A toy drum carries a small sprung cymbal on top. Design the post that holds it; heights count from the drum's outer skin, along the post.

- Drum: 0.2 mm steel sheet, 25.6 mm in diameter, lying on its side. The post stands square on its round wall, in a hole of 2.05 mm. The inside can be reached until the drum is closed.
- Spring: 3.2 mm outside and 2.6 mm inside, 7.2 mm long as fitted. It pushes up under the cymbal with about 0.6 N, and its lower end must stand 0.7 mm above the skin.
- Cymbal: a loose hole of 2.3 mm, its top face at 8.2 mm. It must be free to rock.
- Knob: pressed on above the cymbal, with a bore 1.94 mm wide and 2.4 mm deep.
- A stick strikes the cymbal about twice a second, so the post must not work loose in the thin skin.

We need 30,000 a year, and they stay visible.

The thin skin is the weak place, so the post clamps it from both sides. A flange 4.4 mm wide and 0.7 mm high lies outside, and the tail is riveted inside to a head 3.0 mm wide and 0.5 mm high. The flange's top is also the spring's seat, at the height asked for, and is wider than the 3.2 mm coil.

The shank is 2.0 mm throughout. That passes the drum's hole with 0.05 mm to spare, stands free inside the spring, leaves the cymbal 0.3 mm to rock, and is 0.06 mm tight in the knob. It ends at 8.2 + 2.4 = 10.6 mm, at the floor of the knob's bore, with a small chamfer to start the press.

A plain shank won't do inside the knob: 0.06 mm is 3% of its width, while brass yields at about 0.3%, so the press could seize or bend the post. The top 2.4 mm therefore has a fine straight knurl of 24 grooves, formed in the heading die, 2.0 mm across its crests and 1.8 mm across its grooves. Only the crests bite, by 0.03 mm a side, and the grooves, which stay 0.07 mm clear of the bore, have room for the brass that the crests give.

I head it from 2.0 mm brass wire. The flange is upset in two blows and nothing is cut away. C260 is soft enough for the tail to spread without splitting.

CAD program (OpenSCAD, mm):

```openscad
// Cymbal post. From the drum's skin; its tail is riveted inside the drum.

$fn = 96;

TIN = 0.2;  // the drum's sheet
CYMBAL_UP = 4.1;
CONE_H = 4.1;
POST_D = 2.0;
POST_FLANGE_D = 4.4;
POST_FLANGE_H = 0.7;
POST_HEAD_D = 3.0;
POST_HEAD_H = 0.5;
POST_FILLET = 0.3;
KNOB_BORE = 2.4;
KNURL_GROOVES = 24;
KNURL_DEPTH = 0.1;  // only the crests bite in the knob
LEAD_IN = 0.2;
CYMBAL_SEAT = CYMBAL_UP + CONE_H;

r = POST_D / 2;
top = CYMBAL_SEAT + KNOB_BORE;
under = -TIN - 0.08;  // the round wall drops by about 0.09 out to the head's edge, which bears on it

// Points of a quarter circle about (x, y), counterclockwise from angle start
function arc(x, y, radius, start) =
    let (steps = $fn / 4)
    [for (i = [0 : steps])
        let (a = start + 90 * i / steps)
        [x + radius * cos(a), y + radius * sin(a)]];

module blank() {
    rotate_extrude()
        polygon(concat(
            [[0, under - POST_HEAD_H]],
            arc(POST_HEAD_D / 2 - POST_FILLET, under - POST_HEAD_H + POST_FILLET, POST_FILLET, -90),
            [[POST_HEAD_D / 2, under], [r, under], [r, 0], [POST_FLANGE_D / 2, 0]],
            arc(POST_FLANGE_D / 2 - POST_FILLET, POST_FLANGE_H - POST_FILLET, POST_FILLET, 0),
            [[r, POST_FLANGE_H], [r, top - LEAD_IN], [r - LEAD_IN, top], [0, top]]
        ));
}

// The knurl's grooves are square V's, from the cymbal's top face up
module knurl() {
    flank = KNURL_DEPTH + 0.02;
    translate([0, 0, CYMBAL_SEAT])
        linear_extrude(KNOB_BORE)
            for (i = [0 : KNURL_GROOVES - 1])
                rotate((i + 0.5) * 360 / KNURL_GROOVES)
                    translate([r - KNURL_DEPTH, 0])
                        polygon([[0, 0], [flank, -flank], [flank, flank]]);
}

difference() {
    blank();
    knurl();
}
```
